A small camera looks out through each upper corner of our outdoor robot, and its window needs closing against rain. Four per robot makes 20 a year.

The opening is 18 mm wide and 28 mm high, in the middle of a flat facet 32 mm wide. The printed wall there will be cut back to suit your outline. The outside must end flush with the facet, so that dirt finds no edge to sit on.

Measured inward from the facet's surface, the nearest edge of the lens is at 1.8 mm. The camera is aimed about 10° off square to the window, and its picture must stay clear. There is no load beyond wiping with a cloth. A scratched one should be cheap to replace.

With the lens only 1.8 mm behind the surface, thickness comes first. A 1 mm sheet set flush leaves 0.8 mm of air, while 2 mm would touch the lens.

Clear acrylic is available that thin, and at this thickness the slight tilt of the camera does no visible harm. It scratches more easily than glass, but a new one costs little and it doesn't splinter.

The outline is a plain rectangle, 22 × 32 mm. That laps the opening by 2 mm all round, enough for a bonded seal, and stays well inside the 32 mm facet. There are no holes or bevels, so the laser cuts it in one pass and it fits either way round.

The part in build123d (millimetres):

```python
"""Corner pane."""

from build123d import *

WINDOW_H = 28
CORNER_WINDOW_W = 18
PANE_T, PANE_LAP = 1, 2  # clear panes, flush in the cameras' windows


def slab(x, y, z, mode=Mode.ADD, on=Plane.XY):
    """A box between limits."""
    with Locations(on.location * Pos(sum(x) / 2, sum(y) / 2, sum(z) / 2)):
        Box(*(abs(b - a) for a, b in (x, y, z)), mode=mode)


def span(size):
    return -size / 2, size / 2


width = CORNER_WINDOW_W

with BuildPart() as part:
    slab(span(width + 2 * PANE_LAP), span(WINDOW_H + 2 * PANE_LAP), (0, PANE_T))

result = part.part
```
